Two motors in a robot's arm stand on sliding steel plates, and each plate must be pushed back against its belt's pull and held there. One adjuster does this for each plate.

- It stands in a reamed hole, 8 mm wide and 8.5 mm deep, in an aluminium seat; an M3 thread goes on below.
- The plate lies on the same seat, 6.35 mm thick, with a flat edge toward the hole. The working distance from hole axis to edge is 11 mm; the adjuster must cover 8 to 12 mm.
- Above the plate, the motor's or gearhead's flange ends flush with that edge and must not be pushed.
- Belt pull: up to 1.3 kN.
- Tools reach it only from above. It must set finely, then lock.
- With 500 robots a year, 1,000 are needed.

A round lobe set off its axis turns a key's movement into a small push. With a 20 mm lobe 2.5 mm off centre, the edge can stand 7.5 to 12.5 mm from the hole, which covers the range. Before friction, the torque on the key is at most 1,300 × 0.0025 = 3.3 N m.

The stem is 7.95 mm and drops into the reamed hole. With the push about 3.2 mm above the seat, it bends to roughly 87 MPa, which free-cutting steel takes easily.

The lobe starts 0.5 mm above the seat, so it does not rub. It ends 5.85 mm above the seat, 0.5 mm below the plate's top. A lobe level with the top would leave no gap to the flange: where a plate is rolled a few tenths of a millimetre thin, it would stand above the plate and could push the flange. A 12 mm boss rises to 12 mm and holds a 6 mm hexagon socket. The M3 locking screw passes through the middle with its head below the hexagon, so one key sets the cam, and then a thinner one through the same socket locks it.

Stem and boss are turned and drilled from bar; then the lobe is milled off centre and the socket broached.

The part in build123d (millimetres):

```python
"""Tension cam. Its screw's head lies under the hexagon, so one key sets it and a thinner one locks it."""

import math
from build123d import *

CLEAR = {3: 3.4, 4: 4.5, 5: 5.5, 6: 6.6, 8: 9, 10: 10.5, 12: 12.5}
LEAD_IN = 0.5
HEAVY_PLATE = 6.35
CAM_D = 20
CAM_THROW = 2.5
CAM_LIFT = 0.5
LOBE_TOP = HEAVY_PLATE - 0.5  # stays clear of the flange on a plate that is rolled thin
CAM_BOSS_D = 12
CAM_H = 12
CAM_STEM_D = 8
CAM_STEM = 8
CAM_PLAY = 0.05
CAM_KEY, CAM_SOCKET, CAM_SCREW_SEAT = 6, 6, 2.5  # a hex key turns it from above
DOWN = (Align.CENTER, Align.CENTER, Align.MAX)


def bore(d, depth):
    Cylinder(d / 2, depth, align=DOWN, mode=Mode.SUBTRACT)


def broken(corners):
    """A closed profile of (r, z) or (r, z, chamfer) corners, with the chamfers cut."""
    points = []
    for k, (r, z, *size) in enumerate(corners):
        for other in (corners[k - 1], corners[(k + 1) % len(corners)]) if size else ():
            share = size[0] / math.dist((r, z), other[:2])
            points.append((r + (other[0] - r) * share, z + (other[1] - z) * share))
        if not size:
            points.append((r, z))
    return points


def half_section(corners):
    with BuildSketch(Plane.XZ) as section:
        with BuildLine():
            Polyline(*broken(corners), close=True)
        make_face()
    return section.sketch


def cam_lobe():
    with BuildSketch(Plane.XY.offset(LOBE_TOP)) as lobe:
        with Locations((0, CAM_THROW)):
            Circle(CAM_D / 2)
    return lobe.sketch


def cam_section(lobe_r):
    stem, boss = (CAM_STEM_D - CAM_PLAY) / 2, CAM_BOSS_D / 2
    return [(0, -CAM_STEM), (stem, -CAM_STEM, LEAD_IN), (stem, 0), (boss, 0), (boss, CAM_LIFT), (lobe_r, CAM_LIFT), (lobe_r, LOBE_TOP), (boss, LOBE_TOP), (boss, CAM_H, LEAD_IN), (0, CAM_H)]


def hex_socket(across, z, depth):
    with BuildSketch(Plane.XY.offset(z)) as socket:
        RegularPolygon(across / 2, 6, major_radius=False)
    extrude(socket.sketch, -depth, mode=Mode.SUBTRACT)


with BuildPart() as cam:
    revolve(half_section(cam_section(CAM_D / 2 - CAM_THROW - LEAD_IN)), Axis.Z)
    extrude(cam_lobe(), CAM_LIFT - LOBE_TOP)
    with Locations((0, 0, CAM_H)):
        bore(CAM_KEY, CAM_H - CAM_SCREW_SEAT)
        bore(CLEAR[3], CAM_H + CAM_STEM)
    hex_socket(CAM_KEY, CAM_H, CAM_SOCKET)

result = cam.part
```
